Needed: 200 a year of a lengthwise member for the top of a delivery vehicle's steel frame. It carries the edge of a plastic roof and keeps a removable locker block from lifting.

Measured from the middle of its length and from its top face:

- 25 mm square cross bows butt on its inner face at x = ±90 and ±540. Only the outer two stand on posts; the inner two just join this rail to the one on the other side.
- Two guide-roller blocks are welded under it, 25 mm below the top face, centred at x = ±464. Each pushes up with 490 N when the block lifts at 1 g.
- A 2 mm cover sheet lies on top, on 4.2 mm tapping screws at 0, ±280 and ±490. It turns down 18 mm outboard of the rail's centre line.
- Four 8 mm shoulder screws reach the roof from below at ±140 and ±415. Heat moves them up to 2.4 mm any way.
- Outdoors, under the roof's edge.

Square tube of 25 x 25 x 2 in S235 fills the height between cover sheet and roller blocks, and leaves 5.5 mm to the sheet's upright. It is sawn to 1,105 mm, flush with the outer bows.

The roof's movement sets the largest holes. An 8 mm shoulder in a 14 mm hole has 3 mm each way, against the 2.4 needed. These four holes go through both walls, because the screws come from below.

They also make the weakest section. The inner bows have no posts, so the rail spans from one outer bow to the other. With 490 N at each block, 76 mm from its outer bow, the moment is 37 N·m all the way between the blocks, and so at all four holes. The drilled tube has about 630 mm³ left there, so it sees 59 MPa, a quarter of the yield strength. That is low enough to need no sleeves or thicker wall. The cover's screws cut their own thread in five 3.3 mm pilots in the top wall.

CAD program (FreeCAD, mm):

```python
"""Roof rail, along x. The origin is the middle of the tube, so its top face is z = 12.5."""

import FreeCAD as App
import Part
from FreeCAD import Vector

TOWER_TUBE, TUBE_WALL = 25, 2
TOWER_X = 540
PILOT = 3.3
ROOF_SCREW_X, HEADER_SCREW_X = (-415, -140, 140, 415), (-490, -280, 0, 280, 490)
ROOF_FLOAT = 14  # holes round the roof's shoulder screws of 8: it is fixed at the mast only, and grows 2.4 at the farthest screw


def prism(length, size, radius):
    """A square bar along x, about the origin, with its long edges rounded."""
    bar = Part.makeBox(length, size, size, Vector(-length / 2, -size / 2, -size / 2))
    return bar.makeFillet(radius, [e for e in bar.Edges if e.BoundBox.XLength > length / 2])


length = 2 * TOWER_X + TOWER_TUBE
size = TOWER_TUBE
radius = 3

tube = prism(length, size, radius).cut(prism(length, size - 2 * TUBE_WALL, radius - TUBE_WALL))

# The roof's screws pass both walls, the header's only the top one
holes = [Part.makeCylinder(ROOF_FLOAT / 2, size + 2, Vector(x, 0, -size / 2 - 1)) for x in ROOF_SCREW_X]
holes += [Part.makeCylinder(PILOT / 2, TUBE_WALL + 2, Vector(x, 0, size / 2 - TUBE_WALL - 1)) for x in HEADER_SCREW_X]

result = tube.cut(holes)
Part.show(result)
```
